In a robot's wrist, a belt drives a bevel gear through a short shaft on the bend axis. Design that shaft.

Positions run along the axis from the point where the bevel cones meet, in mm:
- Mitre gear: bore 10, hub from 12.5 to 27, keyway for a 3 mm key, M4 set screw.
- Two ball bearings, 15 × 28 × 7, at 27 to 34 and 72 to 79, both held in one hollow journal, their outer rings against its shoulders at 34 and 72.
- Belt pulley: bore 14, from 79 to 102, keyway for a 5 mm key, M4 set screw. Its nose is 22 across.
- Gear and pulley go on from opposite ends, after the bearings are in place.
- The shaft must have no end float.

Torque peaks at 2 N m and reverses with every move; speed reaches about 5,000 rpm. The journal keeps coolant out, and there is grease at the gear's end. We need 300 a year.

The shaft steps down toward both ends, 10, 15 and 14 mm, so that gear and pulley go on after the bearings. It is 90 mm long and turned from toughened 42CrMo4 bar on the tailstock.

The load doesn't set the size. In the 8.2 mm core left beside the gear's keyseat, 2 N m gives 16 × 2,000 / (π × 8.2³) = 18 MPa.

End float is taken out without nuts or rings. The gear's hub rests on one bearing's inner ring at 27, and the pulley's nose on the other at 79. The 15 mm part stops at 78.5, 0.5 short, so that the nose meets the ring and not the shaft's shoulder. Each bearing may be 0.12 narrow, 0.24 for the two: at 0.2 short the nose would stop on the shoulder with 0.04 of end float left, and the bearings' own play on top. At 0.5 short, 0.26 is left. That play takes up to about 0.1 of it, and 0.16 remains for errors in the turned lengths of shaft and journal. Set screws then hold gear and pulley.

The keyseats are 10 and 18 mm long. Both lie on the same side and are milled in one set-up.

CAD program (build123d, mm):

```python
"""Cross shaft."""

import math
from typing import NamedTuple
from build123d import *

LEAD_IN = 0.5


class Servo(NamedTuple):
    frame: float
    corner: float  # diameter across the flange's corners
    flange: float
    pcd: float
    screw: int
    spigot: float
    spigot_length: float
    shaft: float
    shaft_length: float
    key: tuple  # width, from, to
    stator: float  # each section ends so far behind the flange
    brake: float
    length: float
    cap: float


WRIST_MOTOR = Servo(60, 80, 7, 70, 5, 50, 3, 14, 30, (5, 10, 28), 68, 98, 120, 56)
PULLEY_Z = 7, 17, 18.5, 30  # nose, flange, teeth, end
FORK_SIDE = 72
SMALL_BEARING = (15, 28, 7)
MITRE_BORE = 10
MITRE_FRONT = 12
MITRE_BACK = 27


def corners(width, height, x=0, y=0):
    return [(x + i * width / 2, y + j * height / 2) for i, j in ((-1, -1), (1, -1), (1, 1), (-1, 1))]


def outline(points, plane=Plane.XY):
    """A closed sketch through (u, v), or (u, v, radius) where the corner is rounded."""
    with BuildSketch(plane) as sketch:
        turn = sum(a[0] * b[1] - a[1] * b[0] for a, b in zip(points, [*points[1:], points[0]]))
        Polygon(*[p[:2] for p in (points if turn > 0 else points[::-1])], align=None)
        for u, v, radius in (p for p in points if len(p) == 3):
            fillet(sketch.vertices().sort_by_distance((u, v, 0))[0], radius)
    return sketch.sketch


def half_section(profile):
    return outline(profile, Plane.XZ)


class Keyseat(NamedTuple):
    """For a DIN 6885 key, on the +x side of a shaft."""

    shaft: float
    width: float
    start: float
    end: float

    def floor(self):
        return self.shaft / 2 - 0.6 * self.width

    def top(self):
        return self.floor() + self.width

    def sketch(self):
        with BuildSketch(Plane.YZ.offset(self.floor())) as seat_:
            with Locations((0, (self.start + self.end) / 2)):
                SlotOverall(self.end - self.start, self.width, rotation=90)
        return seat_.sketch

    def keyway(self):
        return {"type": "keyway", "w": self.width, "to": round(self.top() + 0.3, 2)}

    def hub_sketch(self, z):
        reach = self.keyway()["to"]
        return outline(corners(reach, self.width, reach / 2), Plane.XY.offset(z))


PULLEY_KEY = Keyseat(WRIST_MOTOR.shaft, *WRIST_MOTOR.key)
MITRE_KEY = Keyseat(MITRE_BORE, 3, 15, 25)


def broken(profile, size=LEAD_IN):
    """The profile with a chamfer on each corner that is marked "c"."""
    points = []
    for before, point, after in zip([profile[-1], *profile], profile, [*profile[1:], profile[0]]):
        if point[-1] != "c":
            points.append(point)
            continue
        for other in (before, after):
            share = size / math.dist(point[:2], other[:2])
            points.append(tuple(p + (o - p) * share for p, o in zip(point[:2], other[:2])))
    return points


BORE_R = SMALL_BEARING[0] / 2
TRUNNION_END = FORK_SIDE + PULLEY_Z[0]
NOSE_GAP = 0.5  # the shoulder ends so far short of the bearing's face; two narrow bearings take 0.24 of it
MITRE_END = [(0, MITRE_FRONT), (MITRE_BORE / 2 - 0.005, MITRE_FRONT, "c"), (MITRE_BORE / 2 - 0.005, MITRE_BACK), (BORE_R, MITRE_BACK, "c")]
CROSS_END = FORK_SIDE + PULLEY_Z[3]
CROSS_SHAFT_PROFILE = broken([*MITRE_END, (BORE_R, TRUNNION_END - NOSE_GAP), (WRIST_MOTOR.shaft / 2 - 0.005, TRUNNION_END - NOSE_GAP), (WRIST_MOTOR.shaft / 2 - 0.005, CROSS_END, "c"), (0, CROSS_END)])
CROSS_KEY = PULLEY_KEY._replace(start=PULLEY_KEY.start + FORK_SIDE, end=PULLEY_KEY.end + FORK_SIDE)

with BuildPart() as shaft:
    revolve(half_section(CROSS_SHAFT_PROFILE), Axis.Z)
    for key in (MITRE_KEY, CROSS_KEY):
        extrude(key.sketch(), key.width, mode=Mode.SUBTRACT)

result = shaft.part
```
